One of two arms that squeeze the rear rim of a youth race bike. Heights are measured up the arm from its pivot.

- Pivot: a fixed stud, 8 mm in diameter and 16 mm long, with an M6 screw in its end. The arm must turn freely with the screw tight.
- Brake pad: on a 6 mm stud, crossing the arm at 30 mm. It must be adjustable by 6 mm each way, and its flanges grip 13 mm.
- Brake wire, 1.6 mm: it crosses at 103 mm and is anchored to this arm. It pulls with up to 200 N towards the other arm.
- Return spring: a coil with a 12.5 mm inside diameter round the pivot on the frame side, with a leg that reaches the arm at 67 mm. Its push needs fine adjustment.
- Mud and water.
- 3,000 a year.

The wire's bending moment is greatest at the pad. With the pad at its lowest, 24 mm up, the wire gives 200 × 79 = 15.8 N·m. The block there is 13 mm deep, and its slot leaves 7.6 mm of its 14 mm thickness, so the stress is about 75 MPa. At 67 mm the moment is only 200 × 36 = 7.2 N·m, but the hole for the spring's screw leaves 6 mm of the arm's 10 mm thickness, and with the drafted sides and round edges the stress there is about 83 MPa. Forged 6061 takes both easily. The forging brings the block, hub and anchor boss in one piece, and only the working faces are milled.

The hub is 15.7 mm long, 0.3 mm less than the stud, so the screw tightens on the stud and the arm stays free. Its bore is reamed to 8.03 mm. On the frame side the hub narrows to 11.7 mm, and by its draft to 11.1 mm at the end, to carry the coil.

The pad slot is 6.4 mm wide with 12 mm of travel. At 67 mm an M4 thread takes a screw that sets the spring's leg. The wire lies in a shallow groove beside an M5 thread, with a raised heel on the far side, so that a thick washer bears on heel and wire.

CAD program (CadQuery, mm):

```python
"""Right brake arm. The pivot is at the origin; x runs up the arm, z towards the frame."""

from math import cos, radians, sin, sqrt, tan
import cadquery as cq

STAY_ANGLE = 33
DRAFT, STOCK = 3.5, 1  # of the forgings


def rounded(corners):
    """A flat outline from corners (x, y, radius)."""
    points = [c[:2] for c in corners]
    sketch = cq.Sketch().polygon([*points, points[0]])
    for x, y, r in corners:
        sketch = sketch.reset().vertices(cq.selectors.NearestToPointSelector((x, y, 0))).fillet(r)
    return sketch.reset()


def drafted(corners, height, edge):
    """A forged body: the outline drawn up and down from the parting plane, with draft and round edges."""
    half = cq.Workplane("XY").placeSketch(rounded(corners)).extrude(height, taper=DRAFT)
    return half.faces(">Z").edges().fillet(edge).mirror("XY", union=True)


def disc(r, height, edge, x=0, y=0):
    """A round forged boss, drawn up from the parting plane."""
    cone = cq.Solid.makeCone(r, r - height * tan(radians(DRAFT)), height, cq.Vector(x, y, 0))
    return cq.Workplane(obj=cone).faces(">Z").edges().fillet(edge)


BOSS_X = 184
BOSS_TOP = 20
SPRING_ANCHOR = (-7.5, 4)
STUD_FLANGE = 8
STUD_LENGTH = 16
ARM_HUB = 15.7
ARM_FACE = 5.35
ARM_T = 14
ARM_LENGTH = 103
ARM_TIP_Y = -6
PAD_R = 226.5
PAD_SEAT = 6.5
PAD_SLOT, PAD_TRAVEL = 6.4, 6  # the pad follows the rim when the axle is moved to tension the chain
WIRE_OFFSET, WIRE_GROOVE, ANCHOR_HEEL, HEEL_X, ANCHOR_STEP, ANCHOR_DEPTH = 3.5, (1.5, 0.4), 0.7, 4, -0.2, 9.5
STUD_TOP = BOSS_TOP + STUD_FLANGE + STUD_LENGTH
ARM_Z = STUD_TOP - (STUD_LENGTH - ARM_HUB) / 2 - ARM_FACE
AXLE_X, AXLE_Z = -13 * sin(radians(STAY_ANGLE)), -13 * cos(radians(STAY_ANGLE))
PAD_X = AXLE_X + sqrt(PAD_R ** 2 - (ARM_Z - AXLE_Z) ** 2) - BOSS_X
SPRING_LEG = 77
SPRING_SLANT = 14
SPRING_HOOK_X = SPRING_ANCHOR[0] + SPRING_LEG * cos(radians(SPRING_SLANT))

tip = ARM_LENGTH + WIRE_OFFSET
long, wide = PAD_TRAVEL + 8, PAD_SEAT + 1.5 * STOCK

# forging
part = (
    drafted([(0, -5.5, 3), (62, -5.5, 40), (tip, ARM_TIP_Y - 4, 2), (tip, ARM_TIP_Y + 4, 2), (62, 5, 60), (0, 6, 3)], 5, 1.5)
    .union(disc(9, 6, 1))
    .union(disc(9, ARM_FACE + STOCK, 1).mirror("XY"))
    .union(disc(6.2, ARM_HUB - ARM_FACE, 0.8))  # the spring's arbor
    .union(drafted([(PAD_X - long, -wide, 2.5), (PAD_X + long, -wide, 2.5), (PAD_X + long, wide, 2.5), (PAD_X - long, wide, 2.5)], ARM_T / 2, 0.8))
    .union(disc(7.5, ANCHOR_DEPTH, 1, tip, ARM_TIP_Y))
    .union(disc(7.5, 2, 1, tip, ARM_TIP_Y).mirror("XY"))
)

# hub face and pad seats
part = part.cut(cq.Workplane("XY", origin=(0, 0, -ARM_FACE - 2)).box(20, 20, 4))
for s in (1, -1):
    part = part.cut(cq.Workplane("XY", origin=(PAD_X, s * (PAD_SEAT + 2), 0)).box(2 * PAD_TRAVEL + 20, 4, 20))

# pad slot
part = part.cut(
    cq.Workplane("XZ", origin=(PAD_X, 0, 0))
    .slot2D(2 * PAD_TRAVEL + PAD_SLOT, PAD_SLOT)
    .extrude(PAD_SEAT, both=True)
)

# seat of the wire anchor, with its heel and groove
for x, top in ((tip + HEEL_X, -ANCHOR_HEEL), (tip + HEEL_X - 6, -ANCHOR_STEP)):
    part = part.cut(cq.Workplane("XZ", origin=(x, 0, top - 4)).rect(12, 8).extrude(20, both=True))
part = part.cut(
    cq.Workplane("XZ", origin=(ARM_LENGTH, 0, WIRE_GROOVE[1] - WIRE_GROOVE[0] / 2 - ANCHOR_STEP))
    .circle(WIRE_GROOVE[0] / 2)
    .extrude(20, both=True)
)

# holes; threads at their major diameter
part = (
    part
    .cut(cq.Workplane("XY").circle(8.03 / 2).extrude(20, both=True))
    .cut(cq.Workplane("XZ", origin=(SPRING_HOOK_X, 0, 0)).circle(4 / 2).extrude(20, both=True))
    .cut(cq.Workplane("XY", origin=(tip, ARM_TIP_Y, 0)).circle(5 / 2).extrude(20, both=True))
)

result = part
```
